Design the housing for the air controls of a sheet lifter. It sits tilted at 46° at the operator's side. Datum: centre of the floor's outer face, x across, y up the slope, z toward the operator.

- **Inside:** a ready-piped cassette drops in whole. Its base plate, 368 × 258 × 8 mm, lies on the floor. Its 400 × 300 mm front panel has its back at z = 132 and must rest on the cassette, not on the housing.
- **Screws:** four M6 from behind, at x ±140, y -25 and 45.
- **Carrier:** a steel plate, 360 × 110 × 6 mm, centred at y 10 on the floor's outer face, holds the housing. Like the handle's supports, it is welded on before painting. The screws pass through it.
- **Fittings under the base plate, which must pass the floor:** four hexagons of 22 mm at x ±34 and ±68, y 105; two of 17 mm at x ±22, y -70; a 36 mm filter bowl at x 146, y 96.
- **Handle:** its supports are fixed to the side walls and, at x ±62, to the lower wall. A push of 400 N passes through them.

Exhaust air and water must get out downward. 200 a year.

At 200 a year a tray from one sheet needs no tooling: 2 mm DC01, laser-cut with all its holes, four walls bent up, corners welded and powder-coated. DC01 bends cleanly at the 2 mm inner radius, and the welded corners stiffen the tray for the handle's load.

Outside it is 380 × 270 mm, which leaves 4 mm round the base plate. The walls are 131.4 mm high, so the panel clears the rim by 0.6 mm and rests on the cassette.

The floor's holes are larger than what passes through them, so the cassette drops in with its fittings on: 28 mm for the large hexagons, 24 mm for the small ones and 48 mm for the bowl. The screw holes are 8 mm for M6, which takes up welding error.

Five 12 mm holes in the lower wall, centred 20 mm up, let out air and water just above the base plate. They keep clear of the handle's supports at x ±62. But they alone wouldn't empty the housing: their lower edges lie 12 mm above the floor's inner face, so about 8 mm of water would stay in the lowest corner. Two 6 mm drain holes therefore go through the bend between floor and lower wall, at x ±150, where they open that corner at its lowest line. They are cut in the flat sheet like the others; bending pulls them slightly out of round, which does a drain no harm.

The part in build123d (millimetres):

```python
"""Control box."""

from build123d import *

PANEL_T = 3
BOX_W, BOX_H, BOX_D, BOX_T, BOX_R, BOX_GAP, RIM_GAP = 380, 270, 135, 2, 2, 0.5, 0.6
VENT_D, VENT_Z, VENTS_X = 12, 20, (-120, -30, 0, 30, 120)  # exhaust holes in the lower wall
DRAIN_D, DRAINS_X = 6, (-150, 150)  # drain holes through the bend under it, the housing's lowest line
BOX_PLATE_Y = 10
BOX_BOLT_X = 140
BOX_BOLT_Y = 35
BOX_BOLT_M = 6
BULKHEAD_Y = 105
BULKHEAD_X = {"vacuum": -68, "tank": -34, "supply": 34, "lift": 68}
PILOT_BULKHEAD_PASS = 24
PILOT_BULKHEADS = {"in": (-22, -70), "out": (22, -70)}
BULKHEAD_PASS = 28
BOWL_PASS = 48
UNITS = {  # place (x, y, turn), body (width, length, height), ports (y along the body, tube)
    "Distributor": ((56, 38, 90), (22, 104, 20), {"in": (-42, 10), "lift": (-20, 10), "ejector": (0, 6), "up": (16, 4), "gauge": (30, 4), "selector": (44, 4)}),
    "Lift regulator": ((90, -28, 90), (40, 56, 36), {"in": (-19, 10), "pilot": (0, 4), "out": (19, 10)}),
    "Lift valve": ((-2, -16, 270), (24, 72, 28), {"up": (28, 4), "P": (4, 10), "A": (-20, 10)}),
    "Lift block": ((20, 64, 270), (22, 92, 20), {"hose": (-12, 10), "down": (8, 8), "sensor": (24, 4), "switch": (38, 4)}),
    "Load sensor": ((-56, 40, 90), (18, 50, 24), {"load": (-17, 4), "in": (2, 4), "out": (17, 4)}),
    "Vacuum switch": ((92, -66, 270), (26, 84, 24), {"gauge": (-35, 4), "cups": (-21, 4), "P": (-3, 4), "good": (11, 4)}),
    "Grip valve": ((-22, 12, 270), (22, 84, 26), {"grip": (34, 4), "out": (10, 8), "in": (-10, 8), "release": (-34, 4)}),
    "Ejector": ((-14, -44, 90), (20, 64, 24), {"P": (-22, 6)}),
    "Vacuum filter": ((146, 96, 90), (44, 44, 20), {"in": (-15, 8), "tap": (-1, 4), "out": (14, 10)}),
}
BOWL_SPOT = UNITS["Vacuum filter"][0][:2]
BOX_BOLTS = [(i * BOX_BOLT_X, BOX_PLATE_Y + j * BOX_BOLT_Y) for i in (-1, 1) for j in (-1, 1)]
BULKHEADS = [(x, BULKHEAD_Y) for x in BULKHEAD_X.values()]
BOX_WALL_H, BOX_BEND = BOX_D - PANEL_T - RIM_GAP, BOX_R + BOX_T
BOX_LONG, BOX_SHORT = BOX_W - 2 * BOX_T + 2, BOX_H - 2 * (BOX_T + BOX_GAP)  # the walls lap by half, and the corner welds close the gaps


def channel(width, plane):
    with BuildSketch(plane) as section:
        RectangleRounded(width, 2 * BOX_WALL_H, BOX_BEND, align=(Align.CENTER, Align.MIN))
        with Locations((0, BOX_T)):
            RectangleRounded(width - 2 * BOX_T, 2 * BOX_WALL_H, BOX_R, align=(Align.CENTER, Align.MIN), mode=Mode.SUBTRACT)
        Rectangle(width, BOX_WALL_H, align=(Align.CENTER, Align.MIN), mode=Mode.INTERSECT)
    return section.sketch


with BuildPart() as box:
    extrude(channel(BOX_W, Plane.XZ), BOX_H / 2 - BOX_BEND - 1, both=True)
    extrude(channel(BOX_H, Plane.YZ), BOX_W / 2 - BOX_BEND - 1, both=True)
    with BuildSketch(Plane.XY.offset(BOX_BEND + 1)):
        with GridLocations(0, BOX_H - BOX_T, 1, 2):
            Rectangle(BOX_LONG, BOX_T)
        with GridLocations(BOX_W - BOX_T, 0, 2, 1):
            Rectangle(BOX_T, BOX_SHORT)
    extrude(amount=BOX_WALL_H - BOX_BEND - 1)
    with Locations(*BOX_BOLTS):
        Hole(BOX_BOLT_M / 2 + 1)
    with Locations(*BULKHEADS):
        Hole(BULKHEAD_PASS / 2)
    with Locations(*PILOT_BULKHEADS.values()):
        Hole(PILOT_BULKHEAD_PASS / 2)
    with Locations(BOWL_SPOT):
        Hole(BOWL_PASS / 2)
    with Locations(*[Location((x, -BOX_H / 2, VENT_Z), (90, 0, 0)) for x in VENTS_X]):
        Hole(VENT_D / 2, 2 * BOX_T)
    with Locations(*[Location((x, -BOX_H / 2, 0), (135, 0, 0)) for x in DRAINS_X]):
        Hole(DRAIN_D / 2, 2 * BOX_BEND)

result = box.part
```
